On a small drone the battery slides in from the rear under an aluminium deck, and loose signal wires cross just above it. This part keeps the two apart. Datum: the deck's underside, middle of the aircraft; y towards the rear, z up, mm.

- Deck: 1.5 thick, rear edge at y 29, with a window from x −18 to 18 and y −23 to 24.5.
- A Wi-Fi module hangs through the window, from x −10.5 to 6.5 and y 4.5 to 17.5, down to z −0.2.
- Battery: two round cells side by side, their top lines at x ±9.2, z −2.1. It travels from behind the deck to y −33 and must not catch on entry.
- Seven wires, 0.6 thick, cross from flank to flank between y 5 and 23. An antenna lead, 0.8 thick, runs out towards −x at y 21.5.
- With the aircraft on its back the battery rests on this part with 1 N.
- It stays in place for the aircraft's life; 20 a year.

Only 2.1 mm separates deck and battery, and wires, floor and clearance must share it. The guide takes 1.8 mm: a floor of 0.8 mm under a 1 mm gap for the wires, the thickest of them 0.8 mm. That leaves 0.3 mm over the cells. Under the Wi-Fi module the gap is only 0.8 mm, which still passes the seven wires of 0.6 mm; the antenna lead runs behind the module.

The gap is open at both flanks, so the guide can be laid over the wires after they are in place. At 31 mm wide it covers the top lines of both cells.

Screw heads that stand proud would not fit in the 0.3 mm left, and a sunk M1.6 head, 3 mm wide, would take up all of the 3 mm by which the front end overlaps the deck. The guide is bonded by its solid ends, which lie against the deck before and behind the window. A 1 mm rib on each end stands up into the window and sets the guide fore and aft.

The rear lower edge has a ramp 2.4 mm long and 1.2 mm high, which leads the battery in. A 12 x 19 mm opening in the floor lies ahead of the wires' crossing.

PA12 sintered from powder gives the thin floor without supports.

The model, in CadQuery:

```python
"""Battery guide. Origin on the deck's underside. Its ends are bonded to the deck, and their ribs locate it in the window"""

import cadquery as cq

DECK_REAR = 29
DECK_R = 2.5
MIDDLE_WINDOW = (-18, -23, 18, 24.5)
GUIDE_X, GUIDE_FRONT, GUIDE_T, GUIDE_RISE = 15.5, -26, 0.8, 1
GUIDE_RAMP, GUIDE_RIB, GUIDE_WINDOW = (2.4, 1.2), 1, (-20, -1, 12)  # ramp: long, high; window: y0, y1, width
GUARD_PLAY = 0.2

front, rear = MIDDLE_WINDOW[1] + GUARD_PLAY, MIDDLE_WINDOW[3] - GUARD_PLAY
low, (run, rise), (y0, y1, wide) = -GUIDE_RISE - GUIDE_T, GUIDE_RAMP, GUIDE_WINDOW

profile = [
    (GUIDE_FRONT, low),
    (DECK_REAR - run, low),
    (DECK_REAR, low + rise),
    (DECK_REAR, 0),
    (rear, 0),
    (rear, GUIDE_RIB),
    (rear - GUIDE_RIB, GUIDE_RIB),
    (rear - GUIDE_RIB, -GUIDE_RISE),
    (front + GUIDE_RIB, -GUIDE_RISE),
    (front + GUIDE_RIB, GUIDE_RIB),
    (front, GUIDE_RIB),
    (front, 0),
    (GUIDE_FRONT, 0),
]
window = (
    cq.Workplane("XY")
    .center(0, (y0 + y1) / 2)
    .rect(wide, y1 - y0)
    .extrude(low)
    .edges("|Z")
    .fillet(DECK_R)
)
guide = cq.Workplane("YZ").polyline(profile).close().extrude(GUIDE_X, both=True).cut(window)

result = guide
```
